Operators lock a disposable mixer on to a dispensing head with a quarter turn, many times a day. This part is the fixed half of that bayonet.

It goes under a steel block; measure down from the block's flat lower face. The block has M3 threads at (±13, ±4.5), a centring step of 12.66 mm that stands 1.3 mm down, and inside it a 10.5 mm nozzle that ends at 4.0 mm.

The mixer's plastic ring has a 12.3 mm neck and two opposite lugs, 4 mm wide and 16.4 mm across. Locked, the lugs occupy the space from 1.5 to 4.0 mm down, and the ring's shoulder, 14.7 mm across, lies 9.2 mm down. The lugs enter at 45° to the block's long side and turn 90°, clockwise as seen from below, to lock. Mixer pressure pulls on the ring with 73 N. Spilt epoxy is wiped off with acetone. Yearly need: 200.

Wear from daily mixer changes and acetone point to 303 stainless. As a plate of its own it is simple to mill: the ledges that the lugs turn on to are open pockets from the upper face, where a one-piece seat would need undercuts.

The plate is 4.5 mm thick, and its 12.7 mm bore centres on the block's step. Two keyways, 4.4 mm wide, let the lugs up at 45°. From each a curved pocket of the same width runs 90° round, with its floor 4.0 mm down.

That floor would be only 0.5 mm thick in the plate alone. A 15.5 mm boss, 4.5 mm long, backs it to 5 mm under most of each lug, where the 73 N bears. It stops 0.2 mm short of the ring's shoulder, so the ring can come up far enough for its lugs to turn on to the ledges. Four 3.4 mm holes take the screws. The outline is 47.8 × 29 mm.

CAD program (CadQuery, mm):

```python
"""End plate, the way up that it is fitted: z = 0 is the plate's underside, 4.5 mm below the block's lower face, and z points up."""

import math

import cadquery as cq

CLEAR = {2.5: 2.9, 3: 3.4, 4: 4.5, 5: 5.5, 6: 6.6}
BODY_D = 35
FLAT_Y = 14.5
PLATE_T, PLATE_X, BOSS_D, BOSS_L = 4.5, 6.4, 15.5, 4.5
PLATE_HOLES = [(x, y) for x in (-13, 13) for y in (-4.5, 4.5)]
SOCKET_D, LUG_W, LUG_R, LUG_Z, LUG_PLAY, KEYWAY_R = 12.7, 4, 6.2, 0.5, 0.4, 6.7
BAYONET_IN, BAYONET_TURN = -45, 90


def polar(radius, angle):
    return radius * math.cos(math.radians(angle)), radius * math.sin(math.radians(angle))


plate = (
    cq.Workplane("XY")
    .slot2D(2 * PLATE_X + BODY_D, BODY_D)
    .extrude(PLATE_T)
    .intersect(cq.Workplane("XY").box(2 * BODY_D, 2 * FLAT_Y, PLATE_T, centered=(True, True, False)))
)
boss = cq.Workplane("XY").circle(BOSS_D / 2).extrude(-BOSS_L)
socket = cq.Workplane("XY").circle(SOCKET_D / 2).extrude(BODY_D, both=True)

# the mixer's lugs come up through these keyways
slot_w = LUG_W + LUG_PLAY
keyways = (
    cq.Workplane("XY")
    .slot2D(2 * KEYWAY_R + slot_w, slot_w, BAYONET_IN)
    .extrude(BODY_D, both=True)
)

# and turn on to these ledges
inner = LUG_R + LUG_PLAY / 2 - slot_w / 2
outer = inner + slot_w
middle, end = BAYONET_IN + BAYONET_TURN / 2, BAYONET_IN + BAYONET_TURN
ledge = (
    cq.Workplane("XY", origin=(0, 0, LUG_Z))
    .moveTo(*polar(outer, BAYONET_IN))
    .threePointArc(polar(outer, middle), polar(outer, end))
    .tangentArcPoint(polar(inner, end), relative=False)
    .threePointArc(polar(inner, middle), polar(inner, BAYONET_IN))
    .close()
    .extrude(PLATE_T)
)

holes = cq.Workplane("XY").pushPoints(PLATE_HOLES).circle(CLEAR[3] / 2).extrude(BODY_D, both=True)

result = (
    plate.union(boss)
    .cut(socket)
    .cut(keyways)
    .cut(ledge)
    .cut(ledge.rotate((0, 0, 0), (0, 0, 1), 180))
    .cut(holes)
)
```
